A robot's wrist swings in a fork. One side is carried by its reducer; you design the pivot for the other, which also houses the drive shaft of the last axis, running on the same centreline.

Distances are from the wrist's middle. The wrist's flank is at 60 mm, with a 40 mm bore and four M4 threads, 11 mm deep, on a 49 mm circle. The fork holds a 6812 bearing (60 x 78 x 10) from 64 to 74 mm. The drive shaft has two 6000 bearings (10 x 26 x 8), starting at 64.5 and 80.5 mm, and its pulley begins at 89 mm. A spacer, 14 mm outside and 8 mm long, parts their inner rings; a 14 x 22 x 4 lip seal that runs on it must keep the wrist's grease from the belt.

Expect up to 700 N across the axis, from weight, acceleration and belt pull. 300 a year.

Two sets of bearings share one centreline, so the pivot is a single turned sleeve, with all seats cut round one axis. C45 gives hard-wearing seats where the walls are thin; it is blackened.

Outside, a 40 mm spigot, 5 mm long, centres it in the wrist, and a 65 mm flange seats on the flank and forms the shoulder for the large bearing. The 60 mm journal runs on to 81 mm, and a 34 mm nose carries the outer small bearing close up to the pulley, ending at 88.5 mm. The belt's pull therefore has little overhang.

Inside, two 26 mm seats take the small bearings, the inner one behind a 30 mm opening. Between them a 22 mm seat holds the seal against an 18 mm lip.

Four long M4 screws pass through the journal, inside the bearing's bore, with their heads on the step beside the nose. At 700 N the stress is negligible; the bearing sizes set the diameters.

The part in CadQuery (millimetres):

```python
"""Trunnion. Its axis is z, counted outward from the wrist's middle."""

import math
import cadquery as cq

CLEAR = {3: 3.4, 4: 4.5, 5: 5.5, 6: 6.6, 8: 9, 10: 11}  # ISO 273 medium
PLAY, PRESS, BOND = 0.04, 0.01, 0.02  # off a spigot; onto a bearing's journal, k5; round its outer ring, H7, which slides to its place and is bonded there
LEAD = 0.5  # lead-in chamfers

BEARING_6000_OD, BEARING_6000_WIDTH = 26, 8
BEARING_6812_BORE = 60
SEAL_14_OD, SEAL_14_WIDTH = 22, 4
J6_MODULE, J6_GEAR_TEETH, J6_PINION_TEETH = 1, 48, 32
MITRE_BACK = 23
WRIST_X = 60
J6_CENTRES = J6_MODULE * (J6_GEAR_TEETH + J6_PINION_TEETH) / 2
TRUNNION_SPIGOT = 40
TRUNNION_END = 81


def stepped(start, steps, inside=False):
    """(radius, height) points along steps (diameter, end), with every standing edge chamfered."""
    way, points = (-1 if inside else 1), []
    for k, (d, end) in enumerate(steps):
        r, up = d / 2, math.copysign(LEAD, end - start)
        before, after = (0 <= j < len(steps) and way * (steps[j][0] - d) > -4 * LEAD for j in (k - 1, k + 1))
        points += [(r, start)] if before else [(r - way * LEAD, start), (r, start + up)]
        points += [(r, end)] if after else [(r, end - up), (r - way * LEAD, end)]
        start = end
    return points


def turned(start, outside, inside):
    """The half section of a turned piece: steps (diameter, end) along z from start, outside and inside."""
    return stepped(start, outside) + stepped(start, inside, True)[::-1]


SUPPORT_X = 64
CROSS_SPACER = 8
CROSS_BEARINGS = tuple(J6_CENTRES + MITRE_BACK + 1.5 + k * (BEARING_6000_WIDTH + CROSS_SPACER) for k in (0, 1))  # z of their inner sides
NOSE_END = CROSS_BEARINGS[1] + BEARING_6000_WIDTH  # the trunnion carries the outer one close up to the belt
CROSS_SEAL_BACK = CROSS_BEARINGS[0] + BEARING_6000_WIDTH + 1 + SEAL_14_WIDTH  # between the two a lip seal runs on their spacer, and keeps the grease from the belt
TRUNNION = turned(
    WRIST_X - 5,
    (
        (TRUNNION_SPIGOT - PLAY, WRIST_X),
        (65, SUPPORT_X),
        (BEARING_6812_BORE + PRESS, TRUNNION_END),
        (34, NOSE_END),
    ),
    (
        (30, CROSS_BEARINGS[0]),
        (BEARING_6000_OD + BOND, CROSS_BEARINGS[0] + BEARING_6000_WIDTH),
        (SEAL_14_OD, CROSS_SEAL_BACK),
        (18, CROSS_SEAL_BACK + 1.5),
        (SEAL_14_OD, CROSS_BEARINGS[1]),
        (BEARING_6000_OD + BOND, NOSE_END),
    ),
)

trunnion = cq.Workplane("XZ").polyline(TRUNNION).close().revolve(360, (0, 0), (0, 1))

holes = (
    cq.Workplane("XY", origin=(0, 0, WRIST_X))
    .polarArray(49 / 2, 45, 360, 4)
    .circle(CLEAR[4] / 2)
    .extrude(TRUNNION_END - WRIST_X)
)

result = trunnion.cut(holes)
```
